Inside a gas heater's case, a tap has to feed a burner whose inlet is at a different height. Each machine has two such places, one with the burner lower than its tap and one with it higher, and the same pipe should serve both. The tap's outlet faces the burner's inlet, both horizontal and in one vertical plane. Their end faces are 73 mm apart horizontally and 68 mm in height. Both take a 6 mm pipe, pushed in 6 mm and sealed with a compression nut. The tap is fixed first, then the pipe goes into it; the burner comes last, slides sideways onto the pipe's other end, and is then screwed down. The burner burns 2.66 kW of natural gas at 20 mbar, and the pipe should cost it very little pressure. The burner's casing nearby reaches about 300 °C. 400 a year.

Two right-angle bends in one plane make a Z, and a Z turned over serves the opposite height. So one part fits both places.

I use 6 x 1 mm copper tube. It bends easily by hand tool, seals well under compression nuts, and bears the heat. The burner needs about 0.27 m³ of gas an hour. Through the 4 mm bore that is 6 m/s, and over so short a pipe the loss is about 0.2 mbar out of 20, plus a little in the bends.

Between its ends the pipe covers 85 mm, which is the 73 mm gap plus 6 mm in each fitting. It runs 53 mm from the tap, changes height by 68 mm, and runs 32 mm into the burner. Bends have a 12 mm radius on the centreline, twice the tube's diameter. That leaves straight ends of 41 and 20 mm, enough for nut and olive on both sides.

The model, in CadQuery:

```python
"""Short pipe."""

import math
import cadquery as cq

BURNERS_Z = [97 + 170 * k for k in range(5)]
KNOBS_Z = [293 + 102 * k for k in range(5)]
TAP_X = 217
INLET_X = 112
INLET_DROP = 8
PIPE_R = 12


def pipe_route(k):
    """Burner k's pipe from its tap: the run, the rise and the run to the injector."""
    start, riser = TAP_X - 26, 163 if k == 0 else 138
    return start - riser, BURNERS_Z[k] - INLET_DROP - KNOBS_Z[k], riser - INLET_X + 6


k = 2

run, rise, last = pipe_route(k)  # copper 6 x 1
path = cq.Workplane("XZ")
if rise:
    bend = math.copysign(PIPE_R, rise)
    path = (
        path.moveTo(0, 0)
        .lineTo(-run + PIPE_R, 0)
        .tangentArcPoint((-PIPE_R, bend))
        .lineTo(-run, rise - bend)
        .tangentArcPoint((-PIPE_R, bend))
        .lineTo(-run - last, rise)
    )
else:
    path = path.moveTo(0, 0).lineTo(-run - last, 0)

result = cq.Workplane("YZ").circle(3).circle(2).sweep(path)
```
